A wire guard covers the open front of a UV-C lamp panel. Pushed by a hand or a branch, its long wires would bend on to the lamps. We want a support behind them, in two places per panel; 240 a year in all.

Start from the aluminium tray behind the lamps. The guard's upright wires, 4 mm thick and 48 mm apart, pass 68 mm in front of it; the outermost are 384 mm from the middle. Your part stands in the 4 mm gap between two reflectors that are 800 mm long. Lamps of 19 mm diameter run parallel to it, with their axes 24 mm to either side and 24 mm in front of the tray. Lamp supports cross the bay 408 mm from the middle. Under your part, 60 mm from the middle, the tray has a pressed-in M4 stud with its head flush. A second one lies in line with it, 410 mm from the middle on the same side.

Take 200 N on any one wire. It should waste as little light as possible, and stands in UV, dew and dust.

The gap between the reflectors allows a thin wall on edge, and that is also the shape that shades least. I make it of 2 mm sheet, which leaves 1 mm to each reflector and 13.5 mm to the lamps.

It is 68 mm high, so its free edge touches the upright wires and a push goes straight into the tray. The broken edges leave 1.4 mm of its thickness there. The wire is round and first touches on a line, so it dents the edge until enough of it bears: at the 160 MPa where 5052-H32 yields, 200 N takes 1.4 x 0.9 mm. The dent is 0.05 mm deep, which does no harm. At 800 mm long it reaches 16 mm past the outermost wires and stops 8 mm short of the lamp supports.

The material is 5052, which welds to the tray along its foot, in stitches that stay 20 mm clear of both studs; at the end near the second one they stop 10 mm short. It stays bare: aluminium reflects much of the UV-C, and paint would absorb it.

The blank is laser cut, with no bends or holes. The two front corners have a 6 mm radius and the edges are broken, because fitters reach past it when they change lamps.

The model, in build123d:

```python
"""Guard rib. Stands between two reflectors and keeps a pushed guard off the lamps.
Drawn lying flat: its foot on the tray is y = 0, and +Y points forward to the guard."""

from build123d import *

EDGE_BREAK = 0.3  # brushed on the blanks of the larger sheet and tube pieces that hands meet (small ones are tumbled); brushed=False gives the piece as cut
SKIN = 2
DEPTH = 138
TRAY_V = 70
MIRROR_LEN = 800


def plate(t, *corners):
    """A flat plate on z = 0; a corner's third number is its radius."""
    with BuildSketch() as outline:
        Polygon(*[c[:2] for c in corners], align=None)
        for c in corners:
            if len(c) > 2:
                fillet(outline.vertices().sort_by_distance(c[:2])[0], c[2])
    extrude(outline.sketch, t)


def break_edges(faces):
    """Along the outline and the openings of a sheet's faces or a tube's ends; round holes stay as cut."""
    chamfer([edge for face in faces for edge in face.edges() if not edge.is_closed], EDGE_BREAK)


brushed = True

with BuildPart() as part:
    plate(SKIN, (-MIRROR_LEN / 2, 0), (MIRROR_LEN / 2, 0), (MIRROR_LEN / 2, DEPTH - TRAY_V, 6), (-MIRROR_LEN / 2, DEPTH - TRAY_V, 6))
    if brushed:
        break_edges(part.faces().filter_by(Plane.XY))

result = part.part
```
